The ticket printer of a reception robot slides out like a drawer, and its front must vanish into the robot's white skin when shut. Measure heights from the back edge of the shelf's top just below, which falls forward by one degree, x from the midline, and depth from the front of the printer's tray (mm).
- The skin's opening is 144 wide and ends at height 91, with 5 mm corners.
- The skin's surface lies 23 ahead of the tray at the bottom and 14 at the top, and falls back about 4 toward each side.
- The printer's own bezel, 88 x 14, passes through at height 19 and ends about level with the skin.
- The tray's front is 2 mm sheet with holes for 2.9 mm screws at x ±42, heights 44 and 74.
- Staff press the front with up to 30 N to unlatch the drawer.
- No visible screws. Indoors, wiped daily; 600 needed each year.

A shallow cap with a curved face, bosses and a slot is a small mould, so it is injection moulded in white ABS. It draws straight forward, with one degree of draft on the rim.

The cap is 142 x 88 mm, from height 2 to 90. At the sides and top that leaves 1 mm to the opening's outline at the rim's back edge, and with the draft 1.2 to 1.3 in the skin itself. The gap to the sloping shelf grows from 2.8 at the back edge to 3.6 at the face. Its face repeats the skin's curve, so the seam stays even. The rim is wider than the tray's front, so the bosses bear on the tray and take the staff's push.

The face is 2.5 mm thick and the rim 2 mm. They meet inside in a 1.25 mm fillet; with the thinner rim, less plastic gathers there and the visible face sinks less. Four cored bosses stand behind the face at the tray's holes, and the screws come from inside. The bosses' walls are 2.2 to 2.3 mm thick where they meet the face, nine tenths of its thickness where six tenths is the usual limit; on a plain face four sink marks would show. So a groove 0.8 mm deep and 2 wide runs in the face's inside round each boss, and the boss's hole runs 0.8 mm into the face; the thickest spot there is then 2.5 mm instead of 3.0, no more than the face's own thickness. The slot is 89 x 15 mm, half a millimetre clear of the bezel all round.

The model, in FreeCAD:

```python
"""Paper door: x across, y up from the floor (the back edge of the shelf's top is at y = 778), z forward from the tray's front.
Face and rim meet inside in a fillet of half the face's wall"""

import math
import FreeCAD as App
import Part
from FreeCAD import Vector

Z = Vector(0, 0, 1)
SIDES = (1, -1)  # left, right
MOULDED = 2.5
TORSO_FRONT = [(515, 207, 239, 3.4), (690, 187, 215, 3.3), (860, 174, 198, 3.3), (1000, 171, 174, 3.2), (1110, 169, 137, 3), (1195, 166, 98, 3)]
TORSO_ROUND = 40
SPINE_Y = 55  # the plane of the torso's seam, of the neck and of both shoulders
MOUTH_Z = 797
MOUTH_W = 88
MOUTH_H = 14
DOOR_W = 142
DOOR_LOW = 780
DOOR_TOP = 868
DOOR_Y = -128
DOOR_RIM = 2  # thinner than the face, which then sinks less over their fillet
DOOR_FIX = [(s * 42, z) for s in SIDES for z in (822, 852)]
DOOR_RELIEF = 0.8  # how deep the face's inside is hollowed under and round each boss, against sink marks


def peg(x, y, z0, z1, r, draft):
    """A round peg of radius r at z0 that widens toward z1."""
    tall = z1 - z0
    return Part.makeCone(r, r + tall * math.tan(math.radians(draft)), tall, Vector(x, y, z0))


def stadium(centre, w, h, r):
    """A rectangle with round corners."""
    x, y = w / 2 - r, h / 2 - r
    corners = [(x, y, 0), (-x, y, 90), (-x, -y, 180), (x, -y, 270)]
    arcs = [Part.makeCircle(r, centre + Vector(cx, cy, 0), Z, a, a + 90) for cx, cy, a in corners]
    edges = []
    for arc, following in zip(arcs, arcs[1:] + arcs[:1]):
        edges += [arc, Part.makeLine(arc.valueAt(arc.LastParameter), following.valueAt(following.FirstParameter))]
    return Part.Wire(edges)


def stations(ribs):
    return [rib[0] - ribs[0][0] for rib in ribs]


def rib_at(ribs, s):
    """The rib at distance s along a smooth curve through ribs, which never overshoots them."""
    run = stations(ribs)
    rates = [[(q - p) / (s1 - s0) for p, q in zip(a, b)] for a, b, s0, s1 in zip(ribs, ribs[1:], run, run[1:])]
    inner = [[2 * p * q / (p + q) if p * q > 0 else 0 for p, q in zip(a, b)] for a, b in zip(rates, rates[1:])]
    end = lambda rate, beside: [p + (p - q) / 2 for p, q in zip(rate, beside)]
    slopes = [end(rates[0], inner[0]), *inner, end(rates[-1], inner[-1])]
    k = max(i for i in range(len(ribs) - 1) if run[i] <= s)
    h = run[k + 1] - run[k]
    t = (s - run[k]) / h
    return [(1 + 2 * t) * (1 - t) ** 2 * a + t * (1 - t) ** 2 * h * p + t * t * (3 - 2 * t) * b + t * t * (t - 1) * h * q for a, b, p, q in zip(ribs[k], ribs[k + 1], slopes[k], slopes[k + 1])]


def on_rib(rib, angle, draft, shrink, rake):
    """The point of a rib's superellipse at that angle. The flanks lean in by draft; rake tips the rib over."""
    y, w, h, n = rib
    c, s = math.cos(angle), math.sin(angle)
    r = (abs(c) ** n + abs(s) ** n) ** (-1 / n)
    high = (h - shrink) * r * s
    across = (w - shrink - high * math.tan(math.radians(draft))) * r * c
    return Vector(across, y + rake * high, high)


def skin(ribs, inset, top, draft, step=30):
    """A smooth body through ribs, lying inset under their surface. It is the half above the parting (and a little below).
    top: the radius with which the upper end is rounded to a small flat; the lower end is cut off later."""
    length = stations(ribs)[-1]
    count = max(round((length - top) / step), 3)
    rake = math.tan(math.radians(draft))
    arc = [math.radians(a) for a in (15, 30, 45, 60, 75, 90)]
    marks = [((length - top) * k / count, 0, 0) for k in range(count + 1)]
    marks += [(length - top * (1 - math.sin(a)), top * (1 - math.cos(a)), -rake * (1 - math.cos(a))) for a in arc]
    angles = [-0.1 + (math.pi + 0.2) * k / 24 for k in range(25)]
    cuts = [(rib_at(ribs, s), shrink, tip) for s, shrink, tip in marks]
    grid = [[on_rib(rib, a, draft, shrink, tip) for a in angles] for rib, shrink, tip in cuts]
    wires = []
    for i, (rib, shrink, tip) in enumerate(cuts):
        flat = Vector(0, 1, -tip).normalize()
        points = []
        for j, (a, p) in enumerate(zip(angles, grid[i])):
            column = [row[j] for row in grid[max(i - 1, 0):i + 2]]
            ahead = Vector()
            for o, q in zip(column, column[1:]):
                ahead = ahead + (q - o) * (1 / (q - o).Length ** 2)
            normal = ahead.cross(on_rib(rib, a + 0.001, draft, shrink, tip) - p).normalize()
            if i == 0:
                level = normal - flat * normal.dot(flat)
                normal = level * (1 / level.Length ** 2)
            elif i == len(cuts) - 1:
                normal = flat
            points.append(p - normal * inset)
        curve = Part.BSplineCurve()
        curve.interpolate(Points=points, Parameters=[float(k) for k in range(len(points))])
        wires.append(Part.Wire([curve.toShape(), Part.makeLine(points[-1], points[0])]))
    return Part.makeLoft(wires, True, False, False, 8)


PILOT = 2.3


def boss(x, y, tip, root, draft):
    """Its hole is cored down to the wall that it stands on."""
    return peg(x, y, tip, root, 3, draft).cut(peg(x, y, tip, root, PILOT / 2, -0.6 * draft))


FORM_DRAFT = 3


def door_body(inset):
    """Its face lies in the torso's skin; z runs forward from its rim."""
    rim = inset * DOOR_RIM / MOULDED
    w, h, r = DOOR_W - 2 * rim, DOOR_TOP - DOOR_LOW - 2 * rim, 4 - rim
    middle = (DOOR_LOW + DOOR_TOP) / 2
    lean = 40 * math.tan(math.radians(1))
    block = Part.makeLoft([
        stadium(Vector(0, middle, 0), w, h, r),
        stadium(Vector(0, middle, 40), w - 2 * lean, h - 2 * lean, r - lean),
    ], True, True)
    torso = skin(TORSO_FRONT, inset, TORSO_ROUND, FORM_DRAFT)
    torso.translate(Vector(0, 0, DOOR_Y - SPINE_Y))
    return block.common(torso).removeSplitter().Solids[0]


room = door_body(MOULDED)
face = max(room.Faces, key=lambda f: f.CenterOfMass.z)
door = door_body(0).cut(room.makeFillet(MOULDED / 2, face.Edges))

relief = door_body(MOULDED - DOOR_RELIEF)
door = door.cut([peg(x, z, 0, 30, 5.5, -1).common(relief) for x, z in DOOR_FIX])  # leaves a groove 2 wide round the boss

root = door_body(MOULDED / 2)
door = door.fuse([boss(x, z, 0, 30, 1).common(root) for x, z in DOOR_FIX]).removeSplitter()

mouth = Part.Face(stadium(Vector(0, MOUTH_Z, -40), MOUTH_W + 1, MOUTH_H + 1, 5.5)).extrude(Vector(0, 0, 80))
door = door.cut(mouth).removeSplitter()

result = door
Part.show(result)
```
